The plastic cover under a hot fuser frame needs a lining that keeps radiated heat off its floor. The floor is flat from 40 mm left to 34 mm right of the centre line and is free up to 160 mm each way from the middle; on the centre line stand bosses about 13.2 mm wide at ±96 mm and pegs about 5.3 mm wide at ±145 mm. A steel channel hangs 5.8 mm above the floor, with one small peg that reaches 0.7 mm lower, and 6,000 linings are needed a year.

A flat sheet that insulates and can be cut in one stroke is all this needs. I use aramid felt, cut on a steel-rule die and stuck to the floor with a silicone adhesive, because ordinary felt or glue could scorch, melt or let go in the fuser's heat. A moulded insulator would need its own tool for no gain in this flat space.

At 3 mm thick it leaves 2.8 mm of air under the channel and 2.1 mm under the channel's peg, so it neither touches the hot steel nor lifts the cover off its seats.

The outline is 71 × 314 mm, from 38 mm left to 33 mm right of the centre line, which keeps it on the flat floor and 3 mm short of each end. The corners are rounded to 3 mm.

Four holes clear the bosses and pegs, 15 mm and 7 mm in diameter. That leaves nearly 1 mm all round, enough for laying it in by hand, and the pegs and bosses guide it into place.

The model, in FreeCAD:

```python
"""Liner."""

import FreeCAD as App
import Part
from FreeCAD import Vector

EMBOSS_Y = 96
COVER_PEG_Y = 145
BOSS_D = 13
COVER_PEG_D = 5
LINER_T = 3
LINER_X = (-38, 33)
LINER_HALF = 157


def holes(span, spots):
    """Round holes (u, v, diameter)."""
    return [Part.makeCylinder(d / 2, span[1] - span[0], Vector(u, v, span[0])) for u, v, d in spots]


LINER_HOLES = [(0, out * y, d + 2) for out in (1, -1) for y, d in ((EMBOSS_Y, BOSS_D), (COVER_PEG_Y, COVER_PEG_D))]

liner = Part.makeBox(LINER_X[1] - LINER_X[0], 2 * LINER_HALF, LINER_T, Vector(LINER_X[0], -LINER_HALF, 0))
liner = liner.makeFillet(3, [e for e in liner.Edges if e.BoundBox.ZLength > LINER_T / 2])
liner = liner.cut(holes((0, LINER_T), LINER_HOLES))

result = liner
Part.show(result)
```
